In a lever caliper, this arm carries the fixed contact, a 3 mm carbide ball that is pressed against the workpiece with up to 1.9 N. From the ball's centre, the metal frame that holds the arm begins 92.5 mm higher, with M3 threads at 96.5 and 111.5 mm and room for locating holes up to 123 mm, all on a line 2 mm behind the face that carries the ball; the ball lies 3 mm in front of the frame's face. Where the arm leaves the case, a wall 8 mm behind the contact face must stop the frame's swing after 1 mm; bending up to 0.02 mm is allowed if it repeats, coolant is about, and 20 a year are needed.

Bending sets the width. A steel strip 7 mm wide and 5 mm thick, with 92.5 mm free, gives 1.9 x 92.5³ / (3 x 200,000 x 143) = 0.018 mm. That repeats and can be corrected. A 5 mm width would give 0.048 mm. Seven millimetres also leaves the 1 mm of swing before the case's wall.

The outline is flat, so I laser-cut it from 5 mm stainless 420, which stands coolant, and tumble the edges. The ball is soldered to the edge.

The root widens to 10 mm for two M3 screws and two 4 mm dowels. The screws only clamp. The dowel holes are reamed through arm and frame together, so the arm goes back to the same place after it has been off.

A short tongue points toward the other jaw just below the case.

The part in CadQuery (millimetres):

```python
"""Fixed contact arm, drawn flat: x points away from the other jaw, y up, and z = 0 lies on the frame's face.
The ball's centre is at y = -323.5 and z = 3, on the edge at x = 13.5. TIP_Z is the height of the other jaw's ball."""

import cadquery as cq

CLEAR = {3: 3.4, 4: 4.5, 5: 5.5, 6: 6.6, 8: 9}
DOWEL = 4
NOSE_Z = -236
ARM_WIDTH = 7
ARM_THICK = 5
TIP_Z = -325
FIXED_X = 17
ROOT_WIDTH, ROOT_Z = 10, (-231, -200)
ROOT_X = FIXED_X + (ARM_WIDTH - ROOT_WIDTH) / 2
FIXED_SCREWS = [(ROOT_X, -212), (ROOT_X, -227)]
FIXED_DOWELS = [(ROOT_X, -205), (ROOT_X, -220)]


def span(width, middle=0):
    return middle - width / 2, middle + width / 2


left, right = span(ARM_WIDTH, FIXED_X)
arm = (
    cq.Workplane("XY")
    .polyline([(right - ROOT_WIDTH, ROOT_Z[1]), (right - ROOT_WIDTH, ROOT_Z[0]), (left, ROOT_Z[0]), (left, NOSE_Z - 2), (-4, NOSE_Z - 2),
               (-4, NOSE_Z - 9), (left, NOSE_Z - 11), (left, TIP_Z - 3), (right, TIP_Z - 3), (right, ROOT_Z[1])])
    .close()
    .extrude(ARM_THICK)
    .edges("|Z")
    .fillet(1.2)
    .faces(">Z")
    .workplane(origin=(0, 0, 0))
    .pushPoints(FIXED_SCREWS)
    .hole(CLEAR[3])
    .pushPoints(FIXED_DOWELS)
    .hole(DOWEL)
)

result = arm
```
